A hand-tightened ring holds the insulating insert of a connector on the front of its metal body. Measure from the body's front end face, positive forward.

- Body: external thread M16 x 0.75, full from −0.5 to −2.7 mm, then a relief back to an 18 mm shoulder at −4.0 mm.
- Insert: a flange 14.9 mm across and 1.3 mm thick lies on the end face and must be clamped there. Ahead of it is a 9.1 mm neck.
- The neck belongs to the insert's front half, which is passed through the ring from ahead and then fixed into the flange. Farther forward this half widens to 10.7 mm. The ring must then stay captive.
- A coupling turns freely ahead of the ring, with its rear face at +2.5 mm. It may not jam.
- Load: the insert pulls forward with 314 N.
- No wider than 20 mm. Damp air, −10 to 70 °C.
- 20,000 a year.

The ring has to clamp the flange and nothing else, so its rear edge stops 0.3 mm short of the body's shoulder. A lip 1 mm thick laps over the flange. Its 9.8 mm bore clears the neck but cannot pass the flange, and 314 N on the 97 mm² of contact is about 3.2 MPa.

The lip's front face comes to +2.3 mm, which leaves the coupling 0.2 mm of play. The thread meets the body's over 2.2 mm, almost three turns. Ahead of it, a relief 1.3 mm wide lets the threading tool run out before the lip.

Die-cast zinc suits 20,000 a year because the grip comes out of the die finished: 96 vee grooves, 0.22 mm deep, on a 20 mm outside that is drafted toward the front. Only bore and thread are then cut. Black nickel protects the zinc.

The model, in CadQuery:

```python
"""Locking ring. z = 0 is its rear edge, 3.7 mm behind the body's front end face, and z points forward."""

from math import radians, tan
import cadquery as cq

DRAFT = 0.6                                     # degrees
RING_THREAD = 16
RELIEF_W = 1.3
GRIP_D = 20
RING_L, KNURLS, KNURL_DEPTH = 6, 96, 0.22
RING_LIP = 1
RING_BORE = 9.8


def turn(*corners):
    """Revolves an outline of (diameter, z) about z."""
    outline = cq.Workplane("XZ").polyline([(d / 2, z) for d, z in corners]).close()
    return outline.revolve(360, (0, 0, 0), (0, 1, 0))


def slim(d, length):
    """A diameter after that length of draft; a negative length widens it."""
    return d - 2 * tan(radians(DRAFT)) * length


def flute(depth, z, length):
    """One vee groove of a grip, drafted from the parting line at z."""
    root, lean = GRIP_D / 2 - depth, tan(radians(1.5 * DRAFT)) * abs(length)
    vees = [
        cq.Wire.makePolygon([cq.Vector(r, 0, h), cq.Vector(r + 0.8, -0.9, h), cq.Vector(r + 0.8, 0.9, h)], close=True)
        for r, h in ((root, z), (root - lean, z + length))
    ]
    return cq.Solid.makeLoft(vees, True)


floor = RING_L - RING_LIP
ring = turn((0, 0), (GRIP_D, 0), (slim(GRIP_D, RING_L), RING_L - 0.4), (GRIP_D - 1, RING_L), (0, RING_L))

groove = flute(KNURL_DEPTH, 0, RING_L)
knurls = cq.Workplane("XY").polarArray(0, 0, 360, KNURLS).eachpoint(lambda loc: groove.moved(loc))
ring = ring.cut(knurls)

bore = turn((0, 0), (RING_THREAD + 0.4, 0), (RING_THREAD, 0.2), (RING_THREAD, floor - RELIEF_W), (RING_THREAD + 0.2, floor - RELIEF_W),
            (RING_THREAD + 0.2, floor), (RING_BORE, floor), (RING_BORE, RING_L), (0, RING_L))
result = ring.cut(bore)
```
